- Top moving tube of a robot's rising camera mast. Datum: its axis and lower end.
- Top end at 780 mm. A cap enters it by 18 mm, 112.75 mm across, with four M3 threads at height 771.
- Below, a plug of 112.75 mm fills heights 13 to 37, with four M3 threads at height 25. A guide ring of 118.25 mm bore sits outside, at the same height.
- It slides through a bush of 118.5 mm bore and needs 0.3 to 0.7 mm of play. A rib on the next tube comes to 60 mm from the axis.
- Inside, a motor reaches 54 mm from the axis, and its cable beside it 55.1 mm.
- Nothing may stand proud of the outside at the top.
- Loads: 120 N down; 50 N sideways at height 966, with the bush at 311.
- Showers, felt wiper. 120 a year.

The outside must slide and the inside must only hold two plugs, so the two are treated differently. The tube is extruded in 6063 and its outside drawn to 118 mm ± 0.1, which gives 0.4 to 0.6 mm of play in the bush. The 112 mm bore stays as extruded. Only its ends are bored, to 113 mm, 38 mm deep below and 19 mm above, so that cap and plug fit with 0.25 mm of play.

Bending does not set the wall: 50 N × 655 mm over 30,400 mm³ is about 1 MPa. The cap's countersunk screws do. Their heads are flat and the tube is round, so heads sunk only level with its crown would stand up to 0.1 mm proud at their edges. The countersinks therefore go 0.2 mm deeper, to 7.1 mm across, which puts those edges 0.1 mm below the surface. Boring leaves 2.5 mm of the 3 mm wall, and such a countersink takes 1.9 mm of that, so 0.6 mm of wall remains beneath. A 2.5 mm tube would leave barely 0.1 mm.

The lower holes are plain 3.4 mm, since the guide ring covers them. Anodising resists the wiper.

The model, in FreeCAD:

```python
"""Inner tube."""

import math
import FreeCAD as App
import Part
from FreeCAD import Vector

CLEAR = {3: 3.4, 4: 4.5, 5: 5.5, 6: 6.6, 8: 9.0}  # ISO 273, medium
EDGE = 0.5  # lead-in on turned edges


def polar(r, degrees):
    return r * math.cos(math.radians(degrees)), r * math.sin(math.radians(degrees))


INNER_D = 118
INNER_WALL = 3  # takes the countersinks of the cap's screws
INNER_Z = (81, 861)
CAP_Z = (843, 877)
SEAT_STOCK, SEAT_OVERRUN = 0.5, 1  # the seats in the tubes' ends are bored so much a side, and so much deeper than what sits there
RADIAL = (45, 135, 225, 315)
PLUG_H = 24
INNER_PLUG_Z = 94
CAP_SCREW_Z = 852


def plain(d, at, along, depth):
    """A clearance hole through the wall."""
    before, after = 0.3, 0.6
    return [Part.makeCylinder(d / 2, before + depth + after, at - along * before, along)]


def sunk(m, at, along, depth, below=0.0):
    """A clearance hole for an ISO 10642 head, which lies so far below the face."""
    before = 0.3
    d, sink = CLEAR[m], 2.24 * m + 2 * below
    mouth = Part.makeCone(sink / 2 + before, d / 2, (sink - d) / 2 + before, at - along * before, along)
    return plain(d, at, along, depth) + [mouth]


def all_round(make, size, d, z, depth, angles=RADIAL, **words):
    """Radial holes into a round piece of diameter d."""
    return [h for a in angles for h in make(size, Vector(*polar(d / 2, a), z), Vector(*polar(-1, a), 0), depth, **words)]


INNER_BORE = INNER_D - 2 * INNER_WALL
CAP_SEAT = INNER_Z[1] - CAP_Z[0]
INNER_L = INNER_Z[1] - INNER_Z[0]


def tube_seat(end, way, depth):
    """A bored seat, from its lead-in to the cone in which it runs out."""
    r, depth, cone = INNER_BORE / 2 + SEAT_STOCK, depth + SEAT_OVERRUN, 2 * SEAT_STOCK
    at, along = Vector(0, 0, end), Vector(0, 0, way)
    return [
        Part.makeCone(r + EDGE, r, EDGE, at, along),
        Part.makeCylinder(r, depth, at, along),
        Part.makeCone(r, r - cone, cone, at + along * depth, along),
    ]


INNER_TUBE_HOLES = (
    all_round(plain, CLEAR[3], INNER_D, INNER_PLUG_Z + PLUG_H / 2 - INNER_Z[0], INNER_WALL)
    + all_round(sunk, 3, INNER_D, CAP_SCREW_Z - INNER_Z[0], INNER_WALL, below=0.2)  # keeps the edges of the flat heads within the round
)

tube = Part.makeCylinder(INNER_D / 2, INNER_L).cut(Part.makeCylinder(INNER_BORE / 2, INNER_L))
for end, way, depth in ((0, 1, INNER_PLUG_Z + PLUG_H - INNER_Z[0]), (INNER_L, -1, CAP_SEAT)):
    for cutter in tube_seat(end, way, depth):
        tube = tube.cut(cutter)
for hole in INNER_TUBE_HOLES:
    tube = tube.cut(hole)

result = tube.removeSplitter()
Part.show(result)
```
